Three of these hook behind a gear or bearing, 20 to 100 mm across, and pull it off its shaft; each turns on a 5 mm bolt between two flat links 6.5 mm apart, and must also work turned over, with its hook outward. From the bolt's axis, measured along and across the jaw, the face that grips the work lies 52.5 mm forward and reaches 15.5 mm inward, while behind the bolt the jaw leans on a fixed stop 4.8 mm high, whose middle is 6.5 mm inward and 28.5 mm back on 75 mm work, but 5.3 mm inward and 31.5 mm back on 20 mm work. The hook carries 3.33 kN, at its very tip on small work, often with little room behind the part; a jaw may weigh 60 g, and 60,000 a year go into oily, damp workshops.

With the load at the tip, the shank just below the hook bends with about 53 N m. Its section modulus there is near 100 mm³, so bending and tension reach some 600 MPa. I choose 42CrMo4, drop forged, tempered to about 42 HRC and zinc plated. Steel this hard takes up hydrogen in the plating bath and can snap later under load, so the jaws are baked at about 200 °C for at least 14 hours, starting within four hours of plating.

Forging puts the steel where it is needed. The shank is 5 mm thick and flares to 10.5 mm at the hook, which spreads the load on the gear. The toe is ground to 2.5 mm at its tip and thickens at 25°, to slip into narrow gaps.

The eye stands out to 6.5 mm, so the links touch only there and clear the shank by 0.75 mm a side. The tail is 31.5 mm long and still catches the stop's corner on 20 mm work.

The jaw parts in its middle plane, with 5° of draft, and is the same on both sides, so it can be turned over. Pockets 1 mm deep save weight near the middle of the section, where bending is low.

The model, in CadQuery:

```python
"""Jaw."""

import cadquery as cq

DRAFT = 5  # forged walls
EYE_T = 6.5  # coined eye, where the links lie on it
PIVOT_HOLE = 5.2  # plain holes for the M5 bolts
JAW_W, JAW_T, JAW_EDGE = 14, 5, 1.5
TAIL_L = 31.5
HOOK_Y, HOOK_H, HOOK_W = 52.5, 10.5, 10.5
TOE_X, TOE_T, TOE_ANGLE, TOE_EDGE = -15.5, 2.5, 25, 0.8
TOE_FORGED_T = 4  # before the toe is ground
THROAT_X, THROAT_R, BELLY_R = -5, 4, 200
HEEL_X, HEEL_R = 0.5, 6.5
BACK_FROM, FLARE_FROM = 20, 28
FLARES = ((-18, HOOK_W), (-8, HOOK_W), (8, 7))  # x, and the hook's width there
EYE_D, EYE_BLEND = 13, 0.6
POCKET_W, POCKET_DEEP, POCKET_DRAFT, POCKET_EDGE = 6.5, 1, 30, 0.8
POCKETS = ((-28.5, -7.5), (7.5, 24))  # from y, to y


def make_jaw_forging():
    side, tail, top = JAW_W / 2, JAW_W / 2 - TAIL_L, HOOK_Y + HOOK_H
    heel, throat = (HEEL_X, top), (THROAT_X, HOOK_Y)
    profile = (
        cq.Workplane()
        .moveTo(-side, tail)
        .threePointArc((0, -TAIL_L), (side, tail))
        .lineTo(side, BACK_FROM)
        .tangentArcPoint(heel, relative=False)
        .lineTo(TOE_X, HOOK_Y + TOE_FORGED_T)
        .lineTo(TOE_X, HOOK_Y)
        .lineTo(*throat)
        .lineTo(-side, 0)
        .close()
    )
    outline = cq.Sketch().face(profile.val())
    for corner, radius in ((heel, HEEL_R), (throat, THROAT_R), ((-side, 0), BELLY_R)):
        outline = outline.vertices(cq.selectors.NearestToPointSelector((*corner, 0))).fillet(radius).reset()
    jaw = cq.Workplane().placeSketch(outline).extrude(HOOK_W / 2 + 1, taper=DRAFT)

    sections = []
    for x, width in FLARES:  # the shank flares out to the hook
        start, widest, end = (FLARE_FROM, JAW_T / 2), (HOOK_Y + TOE_T, width / 2), (top, JAW_T / 2)
        section = (
            cq.Workplane("YZ", origin=(x, 0, 0))
            .moveTo(*end)
            .lineTo(top, 0)
            .lineTo(-TAIL_L - 1, 0)
            .lineTo(-TAIL_L - 1, JAW_T / 2)
            .lineTo(*start)
            .spline(
                [(HOOK_Y - HOOK_H, (3 * JAW_T + width) / 8), widest, end],
                tangents=[(1, 0), (1, -0.8)],
                includeCurrent=True,
            )
            .close()
        )
        sections.append(section.val())
    jaw = jaw.intersect(cq.Workplane(obj=cq.Solid.makeLoft(sections)))

    # the rim, but for the toe's end and the line where the flare starts
    jaw = (
        jaw.edges()
        .filter(lambda e: e.BoundingBox().zmin > 1 and abs(e.Center().y - FLARE_FROM) > 0.01)
        .filter(lambda e: e.Center().x > TOE_X + 1)
        .fillet(JAW_EDGE)
    )
    jaw = (
        jaw.edges()
        .filter(lambda e: e.Center().x < TOE_X + 1)
        .sort(lambda e: e.Center().z)[-1]
        .fillet(TOE_EDGE)
    )

    for start, end in POCKETS:
        pocket = (
            cq.Workplane(origin=(0, (start + end) / 2, JAW_T / 2))
            .slot2D(end - start, POCKET_W, 90)
            .extrude(-POCKET_DEEP, taper=POCKET_DRAFT)
        )
        jaw = jaw.cut(pocket)
    reach = POCKET_W / 2 + 0.1
    jaw = (
        jaw.edges(
            cq.selectors.BoxSelector((-reach, -TAIL_L, 1), (reach, FLARE_FROM - 1, JAW_T), boundingbox=True)
        )
        .filter(lambda e: e.BoundingBox().zlen < 0.1)  # rims and floors
        .fillet(POCKET_EDGE)
    )

    jaw = jaw.union(cq.Workplane().circle(EYE_D / 2).extrude(EYE_T / 2, taper=DRAFT))
    jaw = (
        jaw.faces(
            cq.selectors.BoxSelector(
                (-EYE_D / 2, -EYE_D / 2, 0), (EYE_D / 2, EYE_D / 2, EYE_T), boundingbox=True
            )
        )
        .edges()
        .filter(lambda e: e.BoundingBox().zmax < EYE_T / 2 - 0.1)  # the foot of the eye
        .fillet(EYE_BLEND)
    )
    return jaw.mirror("XY", union=True)


ground = (  # the ground toe
    cq.Workplane()
    .box(2 * TAIL_L, HOOK_H, 2 * HOOK_W, centered=(True, False, True))
    .rotate((0, 0, 0), (0, 0, 1), TOE_ANGLE)
    .translate((TOE_X, HOOK_Y + TOE_T, 0))
)
pivot = cq.Workplane().circle(PIVOT_HOLE / 2).extrude(EYE_T, both=True)

result = make_jaw_forging().cut(ground).cut(pivot)
```
